- Job: hang two tow links of a floor-cleaning head under a robot's 5 mm steel pan.
- Datum: the pan's underside above the link pins, in the plane 0.5 mm outboard of the links.
- Pins: 6 mm, across the robot, 26 and 52 mm below the pan. The links are 3 mm thick and 12 mm wide, and run 80 mm to the rear.
- The links must stop 12.3 degrees up and 7.1 degrees down.
- Pan threads: M5, 20 mm outboard, 4 mm ahead and 29 mm behind.
- Room: a castor's mounting block starts 29 mm outboard. The castor swivels about a vertical axis 59 mm outboard and 9 mm ahead; its tyre reaches 50 mm from that axis at 63 mm below the pan, and further lower down.
- Load: 100 N rearward if the head snags, 50 N sideways in turns.
- Damp floors. 200 a year.

An angle from 3 mm steel does this with one bend: a flange under the pan and an upright plate beside the links. It is laser cut, folded and zinc plated.

The upright is 51 mm long and ends 63 mm below the pan, where its outer face still clears the castor's tyre. Sideways load is the hard case: 50 N at the lower pin bends the plate with 2.6 N m, about 34 MPa at the fold. The flange reaches 27 mm out, just short of the castor block, with two 5.5 mm holes.

The pin holes are 6.3 mm. Both stops come from one 4.5 mm hole, 19.5 mm behind the pins and 38 mm down, for an M4 cap screw whose 7 mm head sits between the links. The lower link has 4.5 mm to rise and the upper one 2.5 mm to fall before they touch it, which gives the two angles.

The part in build123d (millimetres):

```python
"""Right hanger."""

from build123d import *

SIDES = (1, -1)  # left, right
CLEAR = {3: 3.4, 4: 4.5, 5: 5.5, 6: 6.6}  # ISO 273, medium
PLATE = 3
PAN_Z = 128
LINK_ZS = (76, 102)
LINK_PIN_D = 6
HANGER_SCREWS, HANGER_STOP = [(20, -4), (20, 29)], (19.5, LINK_ZS[0] + 14)


def shifted(spots, x, y):
    return [(x + u, y + v) for u, v in spots]


CUT = Mode.SUBTRACT
CENTRE = ((0, 0),)
FAR = 700  # beyond every piece


def circles(d, spots=CENTRE):
    with BuildSketch() as sketch:
        with Locations(*spots):
            Circle(d / 2)
    return sketch.sketch


def outline(*corners):
    """A polygon through (u, v), or (u, v, radius) where the corner is rounded."""
    with BuildSketch() as sketch:
        with BuildLine():
            Polyline(*(c[:2] for c in corners), close=True)
        make_face()
        for u, v, r in (c for c in corners if len(c) == 3):
            fillet(sketch.vertices().sort_by_distance((u, v, 0))[0], r)
    return sketch.sketch


def bent(t, *line):
    """The section of a sheet t thick along its middle line; the inner bend radius is t."""
    points = [Vector(*p) for p in line]
    ways = [(b - a).normalized() for a, b in zip(points, points[1:])]
    faces = {1: [], -1: []}
    for p, before, after in zip(points, ways[:1] + ways, ways + ways[-1:]):
        mitre = Vector(0, 0, 1).cross(before + after) / (1 + before.dot(after))
        turn = before.cross(after).Z
        for s in SIDES:
            q = p + mitre * (s * t / 2)
            faces[s].append((q.X, q.Y, t if s * turn > 0 else 2 * t) if abs(turn) > 1e-6 else (q.X, q.Y))
    return outline(*faces[1], *reversed(faces[-1]))


def prism(sketch, axis, start, end, mode=Mode.ADD):
    """Extrudes a sketch along x (drawn in y, z), y (drawn in x, z) or z."""
    plane = {"x": Plane.YZ.offset(start), "y": Plane.XZ.offset(-end), "z": Plane.XY.offset(start)}[axis]
    extrude(plane * sketch, amount=end - start, dir=plane.z_dir, mode=mode)


def holes(d, spots=CENTRE, axis="z", start=-FAR, end=FAR):
    prism(circles(d, spots), axis, start, end, CUT)


def make_left_hanger():
    m = PLATE / 2
    with BuildPart() as hanger:
        prism(bent(PLATE, (m, LINK_ZS[0] - 11 - PAN_Z), (m, -m), (27, -m)), "y", -13, 38)
        holes(LINK_PIN_D + 0.3, [(0, z - PAN_Z) for z in LINK_ZS], "x")
        holes(CLEAR[4], shifted([HANGER_STOP], 0, -PAN_Z), "x")
        holes(CLEAR[5], HANGER_SCREWS)
    return hanger.part


piece = make_left_hanger()

with BuildPart() as other:
    add(mirror(piece, Plane.YZ, mode=Mode.PRIVATE))

result = other.part
```
